- Rear half of a closed spur gearbox; it carries the motor, gear pins and rear output bush.
- Datum: X across, Y up, Z forward from the joint face. Output axis (0, 23.5).
- Cover: 60 x 95 outline, top arch R65; M3 screws at X ±26, Y 4, 30.5, 85.5, reaching Z -6.5; 4 mm dowels at (21, 4) and (-21, 85.5), 4 proud.
- Motor: axis (0, 76), face Z -11, pilot 14.96 x 3.5, two M4 threads 29 apart, 50° below X.
- Pins 3 x 16 at (10.39, 82.49), (16.55, 69.92), (5.37, 57.78); 4 x 20 at (-11.10, 46.25). Tips at Z 7.5; gear thrust at Z -5.
- Other ratios: spare cast seats for 3 mm pins at (11.5, 73), (-13.3, 72), (-12.8, 66), (-6.2, 65.5), (-5.8, 58), and for a 4 mm pin at (11.10, 46.25).
- Bush: 12.03 body, 8 long, flange 16 x 2, thrust face Z -6.7.
- Rear bracket: four M5, 35 x 25 about the output, entering 5 to 6.
- Loads: 420 N on the thick pin; 250 N on the motor, 45 behind its face.
- Greased inside, crumbs outside. 50,000 a year.

The many seats at different levels, in 50,000 pieces a year, suit die casting in A380. The shell is 8 mm deep with a 1.8 mm general floor, and 2 mm ribs run between bosses and walls. Outside walls have 1.5° of draft, inside ones 3°.

Casting cannot hold the gear centres, so the seats in use are reamed. Their holes are 0.02 mm under the pins. The spare seats stay as cast. The thick pin carries 420 N, so its seat is 7.3 mm deep, in a boss that runs back to Z -14.5.

One dowel gets a 4.02 mm hole. The other gets a slot 4.04 wide and 0.3 longer, pointing at the first, so an error in their pitch cannot bind.

The motor's pilot enters a 15 mm bore. Its screws go in from inside, with 2 mm of metal under their heads. The rear M5 bosses stand to Z -18, for blind holes that keep the grease in. The full 4.2 mm bore runs 9.5 deep, and the point of a 118° drill goes 1.26 mm further. Bosses to Z -16.5 would leave 0.8 mm of floor under the full bore, which the point breaks through. At Z -18, 1.04 mm stays under the tip. The tap runs to 8.3, which gives 6.7 mm of full thread for screws that enter up to 6.

The part in build123d (millimetres):

```python
"""Base."""

from collections import namedtuple
from functools import cache
from math import acos, atan2, copysign, cos, degrees, dist, radians, sin, tan
from build123d import *

Gear = namedtuple("Gear", "module teeth shift width")
MOTOR_PINION = Gear(0.5, 12, 0.3, 4)
WHEEL_1, PINION_1 = Gear(0.5, 37, -0.3, 3), Gear(0.5, 12, 0.3, 5)
WHEEL_2 = Gear(0.5, 44, -0.3, 2.5)
PINION_2 = Gear(0.5, 13, 0.3, 5.3)
WHEEL_3, PINION_3 = Gear(0.5, 53, -0.3, 3), Gear(0.6, 12, 0.3, 5)
WHEEL_4 = Gear(0.6, 55, -0.3, 3.5)
PINION_4 = Gear(0.75, 14, 0.25, 5.5)
OUTPUT_GEAR = Gear(0.75, 53, 0, 4.5)
MESHES = [(MOTOR_PINION, WHEEL_1), (PINION_1, WHEEL_2), (PINION_2, WHEEL_3), (PINION_3, WHEEL_4), (PINION_4, OUTPUT_GEAR)]
CENTRES = [pinion.module * ((pinion.teeth + wheel.teeth) / 2 + pinion.shift + wheel.shift) for pinion, wheel in MESHES]
PRESS = 0.02  # gear pins in reamed aluminium
SLIP = 0.02  # one dowel locates the cover, in a reamed hole
SLOT_SLIP, SLOT_FLOAT = 0.04, 0.3  # the other only clocks it, in a milled slot that takes up the error in their pitch
LEAD_IN, SMALL_LEAD, THREAD_LEAD = 0.3, 0.2, 0.2


def towards(point, length, angle):
    return point[0] + length * cos(radians(angle)), point[1] + length * sin(radians(angle))


def bearing(start, end):
    return degrees(atan2(end[1] - start[1], end[0] - start[0]))


def apex(start, reach, end, rest):
    """The point that lies reach from start and rest from end, left of the line between them."""
    span = dist(start, end)
    return towards(start, reach, bearing(start, end) + degrees(acos((reach**2 + span**2 - rest**2) / (2 * reach * span))))


def both_sides(*points):
    return [(side * x, y) for x, y in points for side in (1, -1)]


MOTOR_AT, OUTPUT_AT = (0, 76), (0, 23.5)
PIN_1_ANGLE, PIN_3_ANGLE, PIN_4_ANGLE = 32, 35, 116
PIN_1 = towards(MOTOR_AT, CENTRES[0], PIN_1_ANGLE)
PIN_4 = towards(OUTPUT_AT, CENTRES[4], PIN_4_ANGLE)
PIN_3 = towards(PIN_4, CENTRES[3], PIN_3_ANGLE)
PIN_2 = apex(PIN_1, CENTRES[1], PIN_3, CENTRES[2])
THIN_PINS = [PIN_1, PIN_2, PIN_3]
THIN_PIN, THICK_PIN, PIN_TIP = 3, 4, 7.5
THIN_LENGTH, THICK_LENGTH = 16, 20  # the thick pin bears the last mesh, and stands deeper in the base
THIN_FOOT, THICK_FOOT = PIN_TIP - THIN_LENGTH, PIN_TIP - THICK_LENGTH
SPARE_A, SPARE_B, SPARE_C, SPARE_D, SPARE_E = (11.5, 73), (-13.3, 72), (-12.8, 66), (-6.2, 65.5), (-5.8, 58)
THIN_SPARES = [SPARE_A, SPARE_B, SPARE_C, SPARE_D, SPARE_E]
THICK_SPARE = (-PIN_4[0], PIN_4[1])
LINKED_SEATS = [(SPARE_A, PIN_2), (SPARE_B, SPARE_C), (SPARE_C, SPARE_D)]
SPARE_DEPTH = 3
WIDTH, HEIGHT, ARCH_R, CORNER_R = 60, 95, 65, 1.5
HALF, WALL = 8, 1.8
FLOOR = HALF - WALL
RIB_TOP, RIB_WIDTH = 5.4, 2
RECESS_FLOOR = 7.6
BASE_PAD = 5
THIN_BOSS, THICK_BOSS, PAD_MARGIN = 7.5, 9, 0.9
THICK_BOSS_TOP = 14.5  # behind the base
WHEEL_ROOM = 0.6
OUTER_DRAFT, BOSS_DRAFT, INNER_DRAFT, LOW_DRAFT = 1.5, 2, 3, 5
CAST_R = 0.8  # inside corners
ROOM_R, WEB_R, ROOT_R = 1.5, 0.7, 0.5
EDGE_R = 0.4
SCREW_X, SCREW_ROWS = 26, (4, 30.5, 85.5)
CASE_SCREWS = both_sides(*[(SCREW_X, y) for y in SCREW_ROWS])
LUG_R = 4
CASE_THREAD = 3
DOWEL_X, DOWEL, DOWEL_LENGTH = 21, 4, 8  # ISO 2338, length
DOWELS = [(DOWEL_X, SCREW_ROWS[0]), (-DOWEL_X, SCREW_ROWS[2])]
DOWEL_LINE = bearing(*DOWELS)
REAM_STOCK, PILOT_PAST = 0.2, 0.5  # the drill runs ahead of the reamer
THIN_SEAT_DEPTH, THICK_SEAT_DEPTH = (-BASE_PAD - foot - SMALL_LEAD for foot in (THIN_FOOT, THICK_FOOT))  # the pin's chamfer stops on the drilled step
DOWEL_HOLE_DEPTH = DOWEL_LENGTH / 2 + LEAD_IN
BOSS = 10
BOSS_TOP = 15
MOUNT_THREAD, MOUNT_LEAD, MOUNT_CORE = 5, 0.8, 4.2  # ISO metric M5
MOUNT_FULL_THREAD = 6.7  # for screws that enter 5 to 6
MOUNT_TAP_DEPTH = MOUNT_FULL_THREAD + 2 * MOUNT_LEAD  # with the 2 pitches of a bottoming tap's lead
MOUNT_HOLE_DEPTH = MOUNT_TAP_DEPTH + 1.5 * MOUNT_LEAD  # of full bore
MOUNT_POINT = MOUNT_CORE / 2 / tan(radians(118 / 2))  # a 118° drill's point, past the full bore
REAR_SPAN, REAR_PITCH = 35, 25
REAR_BOSS_TOP = 18  # tall enough for blind threads and the drill's point above a plain floor
REAR_MOUNTS = both_sides(*[(REAR_SPAN / 2, OUTPUT_AT[1] + side * REAR_PITCH / 2) for side in (1, -1)])
OUTPUT_BOSS = 16
HUB, FLANGE_ROOM = 20, 16.5
MOTOR_PAD_WIDTH, MOTOR_PAD_START, MOTOR_PAD_TOP = 39, 53, 9.5
MOTOR_SEAT, MOTOR_SEAT_D, MOTOR_RING = 11, 36, 18.5  # seat's outline
MOTOR_BORE, RECESS_WIDTH = 15, 36
WINDOW = [(-9.5, 69.5), (-5.5, 69.5), (-9.5, 74)]
LOW_RIB_ANGLE, SIDE_RIB_ANGLE = 20, 30
MOTOR_HEAD_RECESS, MOTOR_HEAD_SEAT, MOTOR_CLEAR = 8.2, 9, 4.5
MOTOR_SCREW_BOSS = 11
GEAR_BACK = -4.7
SHOULDER_WIDTH = 2
BUSH = 12
FLANGE_THICK = 2
REAR_THRUST = GEAR_BACK - SHOULDER_WIDTH
REAR_BUSH_SEAT = REAR_THRUST - FLANGE_THICK
MOTOR_HOLE_PITCH, MOTOR_ANGLE = 29, -50
MOTOR_SCREWS = [towards(MOTOR_AT, side * MOTOR_HOLE_PITCH / 2, MOTOR_ANGLE) for side in (1, -1)]
BOTTOM = (Align.CENTER, Align.CENTER, Align.MIN)
TOP = (Align.CENTER, Align.CENTER, Align.MAX)


def level(z):
    return Plane.XY.offset(z)


def tip_radius(gear):
    return gear.module * (gear.teeth / 2 + 1 + gear.shift)


def drafted(outline, start, end, angle, edge=0, true_at=None):
    """The outline, extruded from level start to level end. It narrows by the angle, keeps its size at start or at true_at, and its far edge is rounded."""
    way = Vector(0, 0, end - start).normalized()
    neutral = Plane((0, 0, start if true_at is None else true_at), z_dir=way)
    solids = []
    for face in outline.faces():
        with BuildPart() as body:
            extrude(face.moved(Location((0, 0, start))), amount=abs(end - start), dir=way)
            draft([f for f in body.faces() if abs(f.normal_at().Z) < 0.5], neutral, angle)
            if edge:
                fillet(body.edges().group_by(Axis((0, 0, 0), way))[-1], edge)
        solids.append(body.solid())
    return Part(solids)


def bars(pairs, width):
    """Round-ended bars from point to point."""
    with BuildSketch() as plan:
        for start, end in pairs:
            SlotCenterPoint(((start[0] + end[0]) / 2, (start[1] + end[1]) / 2), end, width)
    return plan.sketch


def discs(points, diameter):
    with BuildSketch() as plan:
        with Locations(*points):
            Circle(diameter / 2)
    return plan.sketch


def arched(inset=0):
    """The case's outline, inset from its outside."""
    with BuildSketch() as plan:
        with Locations((0, inset)):
            Rectangle(WIDTH - 2 * inset, HEIGHT, align=(Align.CENTER, Align.MIN))
        with Locations((0, HEIGHT - ARCH_R)):
            Circle(ARCH_R - inset, mode=Mode.INTERSECT)
    return plan.sketch


def case_outline():
    with BuildSketch() as plan:
        add(arched())
        fillet(plan.vertices(), CORNER_R)
    return plan.sketch


def corners(plan):
    """The vertices at which an outline has a kink."""
    ends = [(edge.position_at(t), edge.tangent_at(t)) for edge in plan.edges() for t in (0, 1)]
    found = []
    for vertex in plan.vertices():
        first, second = (way for at, way in ends if dist(at, vertex) < 1e-4)
        if abs(first.dot(second)) < 0.9999:
            found.append(vertex)
    return found


@cache
def gear_room():
    """The inside of both halves at the joint face: eased round three wheels, less the lugs of screws and dowels."""
    with BuildSketch() as plan:
        add(arched(WALL))
        for at, wheel in ((PIN_1, WHEEL_1), (PIN_2, WHEEL_2), (PIN_4, WHEEL_4)):
            add(discs([at], 2 * (tip_radius(wheel) + WHEEL_ROOM)))
        for x, y in CASE_SCREWS + DOWELS:
            outward = copysign(LUG_R, x)
            if y == SCREW_ROWS[1]:
                add(bars([((x, y), (x + outward, y))], 2 * LUG_R), mode=Mode.SUBTRACT)
            else:
                with Locations((x + 2 * outward, y + 2 * copysign(LUG_R, y - SCREW_ROWS[1]))):
                    RectangleRounded(6 * LUG_R, 6 * LUG_R, LUG_R, mode=Mode.SUBTRACT)
        fillet(corners(plan), ROOM_R)
    return plan.sketch


def web_plan(nodes, spokes):
    """Pin bosses, output hub and the ribs between them and the walls."""
    ribs = [(PIN_4, THICK_SPARE), (PIN_3, THICK_SPARE), (SPARE_E, PIN_4), (SPARE_E, PIN_3)]
    ribs += [(MOTOR_AT, end) for end in spokes]
    ribs += [(OUTPUT_AT, end) for end in [(0, PIN_4[1]), (0, WALL), *both_sides((SCREW_X, SCREW_ROWS[0]))]]
    for at in (PIN_4, THICK_SPARE):
        lug, wall = copysign(SCREW_X, at[0]), copysign(WIDTH / 2 - WALL, at[0])
        ribs += [(at, (lug, SCREW_ROWS[1])), (at, (wall, at[1] + abs(wall - at[0]) * tan(radians(SIDE_RIB_ANGLE))))]
    with BuildSketch() as plan:
        add(bars(ribs, RIB_WIDTH))
        add(bars(LINKED_SEATS, THIN_BOSS))
        add(bars([(SPARE_D, SPARE_E)], THIN_BOSS - RIB_WIDTH))
        add(discs([PIN_1, PIN_3, SPARE_E], THIN_BOSS))
        add(discs([PIN_4, THICK_SPARE], THICK_BOSS))
        add(discs([OUTPUT_AT], HUB))
        add(nodes)
        fillet(corners(plan), WEB_R)
    return plan.sketch


def ribbed_floor(web, floor, top):
    """A floor at that level, with the web standing on it on rounded roots."""
    with BuildPart() as ribbed:
        with BuildSketch(level(floor)):
            with Locations((0, HEIGHT / 2)):
                Rectangle(2 * WIDTH, 2 * HEIGHT)
        extrude(amount=copysign(WALL, floor))
        add(drafted(web, floor, top, INNER_DRAFT, 0, top))
        roots = ribbed.faces().filter_by_position(Axis.Z, floor - 0.01, floor + 0.01).filter_by(Plane.XY).edges()
        fillet([edge for edge in roots if edge.length < WIDTH], ROOT_R)
    return ribbed.part


def pad_plan():
    """The thrust pads round the pin seats."""
    with BuildSketch() as plan:
        add(bars(LINKED_SEATS, THIN_BOSS - 2 * PAD_MARGIN))
        add(discs([PIN_1, PIN_3, SPARE_E], THIN_BOSS - 2 * PAD_MARGIN))
        add(discs([PIN_4, THICK_SPARE], THICK_BOSS - 2 * PAD_MARGIN))
    return plan.sketch


def mouths(points, z, way):
    """Places for holes that open at level z, toward +Z or -Z."""
    return [Plane((x, y, z), x_dir=(1, 0, 0), z_dir=(0, 0, way)) for x, y in points]


def blind_seat(diameter, pilot, depth):
    """A reamed blind hole below Z = 0, with its lead-in and the drilled end."""
    with BuildPart() as seat:
        Cone(diameter / 2, diameter / 2 + LEAD_IN, LEAD_IN, align=TOP)
        Cylinder(diameter / 2, depth, align=TOP)
        Cylinder(pilot / 2, depth + PILOT_PAST, align=TOP)
    return seat.part


def dowel_slot():
    """A blind slot below Z = 0, along the line of the dowels, with its lead-in."""
    with BuildPart() as slot:
        with BuildSketch():
            SlotCenterToCenter(SLOT_FLOAT, DOWEL + SLOT_SLIP, DOWEL_LINE)
        extrude(amount=-DOWEL_HOLE_DEPTH)
        with BuildSketch():
            SlotCenterToCenter(SLOT_FLOAT, DOWEL + SLOT_SLIP + 2 * LEAD_IN, DOWEL_LINE)
        extrude(amount=-LEAD_IN, taper=45)
    return slot.part


def mount_hole():
    """A blind M5 hole below Z = 0."""
    with BuildPart() as hole:
        Cone(MOUNT_THREAD / 2, MOUNT_THREAD / 2 + THREAD_LEAD, THREAD_LEAD, align=TOP)
        Cylinder(MOUNT_THREAD / 2, MOUNT_TAP_DEPTH, align=TOP)
        Cylinder(MOUNT_CORE / 2, MOUNT_HOLE_DEPTH, align=TOP)
        with Locations((0, 0, -MOUNT_HOLE_DEPTH)):
            Cone(0, MOUNT_CORE / 2, MOUNT_POINT, align=TOP)
    return hole.part


@cache
def base_casting():
    """The base before its holes are cut."""
    with BuildSketch() as motor_pad:
        with Locations((0, MOTOR_PAD_START)):
            RectangleRounded(MOTOR_PAD_WIDTH, HEIGHT, WALL, align=(Align.CENTER, Align.MIN))
        add(arched(), mode=Mode.INTERSECT)
    with BuildSketch() as motor_seat:
        add(discs([MOTOR_AT], MOTOR_SEAT_D))
        add(bars([(PIN_2, PIN_3)], THIN_BOSS))
        add(discs(MOTOR_SCREWS[1:], MOTOR_SCREW_BOSS))
        fillet(corners(motor_seat), ROOM_R)
    with BuildSketch() as recess:
        with Locations((0, MOTOR_PAD_START + WALL)):
            Rectangle(RECESS_WIDTH, HEIGHT, align=(Align.CENTER, Align.MIN))
        add(gear_room(), mode=Mode.INTERSECT)
        add(bars([(PIN_3, towards(PIN_3, MOTOR_SEAT_D, LOW_RIB_ANGLE))], RIB_WIDTH), mode=Mode.SUBTRACT)
        with Locations((SPARE_C[0], (SPARE_B[1] + SPARE_C[1]) / 2)):
            Rectangle(BOSS, BOSS, align=(Align.MAX, Align.CENTER), mode=Mode.SUBTRACT)
        fillet(corners(recess), ROOM_R)
    with BuildSketch() as ring:
        add(discs([MOTOR_AT], MOTOR_RING))
        add(bars([(MOTOR_AT, SPARE_B), (MOTOR_AT, SPARE_C)], THIN_BOSS - RIB_WIDTH))
    with BuildSketch() as window:
        with BuildLine():
            Polyline(WINDOW, close=True)
        make_face()
        fillet(window.vertices(), WEB_R)
    web = web_plan(ring.sketch, [PIN_3])
    with BuildPart() as base:
        add(drafted(case_outline(), 0, -HALF, OUTER_DRAFT))
        add(drafted(motor_pad.sketch, 0, -MOTOR_PAD_TOP, OUTER_DRAFT))
        add(drafted(motor_seat.sketch, -HALF, -MOTOR_SEAT, LOW_DRAFT))
        add(drafted(discs([PIN_4, THICK_SPARE], THICK_BOSS), -HALF, -THICK_BOSS_TOP, LOW_DRAFT, EDGE_R))
        add(drafted(discs([OUTPUT_AT], HUB), -HALF, -MOTOR_SEAT, LOW_DRAFT, EDGE_R))
        add(drafted(discs([OUTPUT_AT], OUTPUT_BOSS), -HALF, -BOSS_TOP, BOSS_DRAFT, EDGE_R, -BOSS_TOP))
        add(drafted(discs(REAR_MOUNTS, BOSS), -HALF, -REAR_BOSS_TOP, BOSS_DRAFT, EDGE_R, -REAR_BOSS_TOP))
        fillet([edge for edge in base.edges().filter_by(GeomType.CIRCLE) if edge.is_closed and edge.is_interior], ROOT_R)
        add(drafted(gear_room(), 0, -FLOOR, INNER_DRAFT, CAST_R) - ribbed_floor(web, -FLOOR, -RIB_TOP), mode=Mode.SUBTRACT)
        add(drafted(recess.sketch, 0, -RECESS_FLOOR, INNER_DRAFT, ROOT_R) - ribbed_floor(web, -RECESS_FLOOR, -RIB_TOP), mode=Mode.SUBTRACT)
        add(drafted(window.sketch, -RIB_TOP, -RECESS_FLOOR, INNER_DRAFT, ROOT_R), mode=Mode.SUBTRACT)
        add(drafted(pad_plan(), -RIB_TOP, -BASE_PAD, LOW_DRAFT))
        add(drafted(discs(THIN_SPARES, THIN_PIN), -BASE_PAD, -BASE_PAD - SPARE_DEPTH, INNER_DRAFT), mode=Mode.SUBTRACT)
        add(drafted(discs([THICK_SPARE], THICK_PIN), -BASE_PAD, THICK_FOOT, INNER_DRAFT), mode=Mode.SUBTRACT)
        add(drafted(discs(MOTOR_SCREWS, MOTOR_HEAD_RECESS), -BASE_PAD, -MOTOR_HEAD_SEAT, INNER_DRAFT, 0, -RECESS_FLOOR), mode=Mode.SUBTRACT)
    return base.part


with BuildPart() as base:
    add(base_casting())
    with Locations(*mouths(THIN_PINS, -BASE_PAD, 1)):
        add(blind_seat(THIN_PIN - PRESS, THIN_PIN - REAM_STOCK, THIN_SEAT_DEPTH), mode=Mode.SUBTRACT)
    with Locations(*mouths([PIN_4], -BASE_PAD, 1)):
        add(blind_seat(THICK_PIN - PRESS, THICK_PIN - REAM_STOCK, THICK_SEAT_DEPTH), mode=Mode.SUBTRACT)
    with Locations(*mouths(DOWELS[:1], 0, 1)):
        add(blind_seat(DOWEL + SLIP, DOWEL - REAM_STOCK, DOWEL_HOLE_DEPTH), mode=Mode.SUBTRACT)
    with Locations(*mouths(DOWELS[1:], 0, 1)):
        add(dowel_slot(), mode=Mode.SUBTRACT)
    with Locations(*mouths(CASE_SCREWS, 0, 1)):
        CounterSinkHole(CASE_THREAD / 2, CASE_THREAD / 2 + THREAD_LEAD, HALF, 90)
    with Locations(*mouths([OUTPUT_AT], REAR_BUSH_SEAT, 1)):
        Cylinder(FLANGE_ROOM / 2, HALF, align=BOTTOM, mode=Mode.SUBTRACT)
        CounterSinkHole(BUSH / 2, BUSH / 2 + LEAD_IN, HALF, 90)
    with Locations(*mouths([MOTOR_AT], -MOTOR_SEAT, -1)):
        CounterSinkHole(MOTOR_BORE / 2, MOTOR_BORE / 2 + LEAD_IN, HALF, 90)
    with Locations(*mouths(MOTOR_SCREWS, -MOTOR_SEAT, -1)):
        Hole(MOTOR_CLEAR / 2, MOTOR_SEAT - MOTOR_HEAD_SEAT)
    with Locations(*mouths(REAR_MOUNTS, -REAR_BOSS_TOP, -1)):
        add(mount_hole(), mode=Mode.SUBTRACT)

result = base.part
```
